A tubular guard surrounds the coupling between a large gear unit and its shaft. This part joins the guard to the gear unit's face.

- All diameters are centred on the output shaft.
- Gear unit: flat round face, 480 mm across, with four M10 threads 22 mm deep on a 400 mm circle, at 45° to the upright.
- Guard tube: 360 mm outside, 350 mm inside, 380 mm long, 16.6 kg, of weldable steel. It stands out square from the face.
- Coupling: 318 mm across at its widest, turning at up to 7 rpm. It must not be touched.
- Chain guard: a fixed sheet wall round the same shaft, 392.5 mm from the gear unit's face. Its lid hangs over the wall's top edge, 389.5 mm from that face and down to 147 mm above the shaft's centre.
- The joint carries the tube's weight and a person leaning on it.
- The guard must come off for service with a hex key.
- Two a year.

A flat flange in two equal halves is enough to hold the tube. They are cut by laser from 8 mm S235 plate, which welds readily to the steel tube and needs no tooling for four halves a year.

The 350 mm bore matches the tube's inside, so nothing narrows the 16 mm gap round the coupling. The tube stands on the ring and is welded to it.

Two 11 mm holes in each half, on the 400 mm circle, take M10 cap screws. Their 16 mm heads start at radius 192 mm and the tube ends at 180 mm, which leaves 12 mm for the weld and the key. The 440 mm outside diameter leaves 14.5 mm of steel beyond each hole and stays within the gear unit's 480 mm face.

A closed guard does not come off with a hex key alone. Ring and tube reach 388 mm from the gear unit's face, so once unscrewed they slide 1.5 mm to the chain guard's lid, or 4.5 mm to its wall with the lid off, and stay trapped round the coupling until the gear unit is drawn back. The ring is therefore divided on the level line through its centre, with a gap of 2 mm, too narrow for a finger. Each half has its own two screws; the upper half lifts off, and the lower one is turned round the coupling and follows.

The tube has to part with the ring. Both halves are welded to the whole tube, 2 mm apart, and the tube's designer is asked to have it slit lengthwise through the two gaps afterwards, so that the halves match.

The upper half's screws sit 140 mm above its lower edge. A person who leans with 1000 N on its free end pulls the two with 1000 × 388 / 140 = 2800 N together, which M10 screws carry easily.

CAD program (CadQuery, mm):

```python
"""Guard ring: one of its two equal halves."""

import cadquery as cq

CLEARANCE = {4: 4.5, 5: 5.5, 6: 6.6, 8: 9, 10: 11, 12: 13.5, 16: 17.5, 20: 22, 24: 26}

GUARD_RING = (350, 440, 8)
GUARD_RING_SCREWS = (4, 400, 45)  # count, pitch circle diameter, start angle
HALVES_GAP = 2  # between the two halves; the tube is slit through it after welding


def make_guard_ring():
    inside, outside, height = GUARD_RING
    count, diameter, start = GUARD_RING_SCREWS
    half = (
        cq.Workplane("XY", origin=(0, HALVES_GAP / 2, 0))
        .box(2 * outside, outside, height, centered=(True, False, False))
    )
    return (
        cq.Workplane("XY")
        .circle(outside / 2)
        .circle(inside / 2)
        .extrude(height)
        .faces(">Z")
        .workplane(origin=(0, 0, height))
        .polarArray(diameter / 2, start, 360, count)
        .hole(CLEARANCE[10])
        .intersect(half)  # keeps one half, which comes off past the coupling
    )


result = make_guard_ring()
```
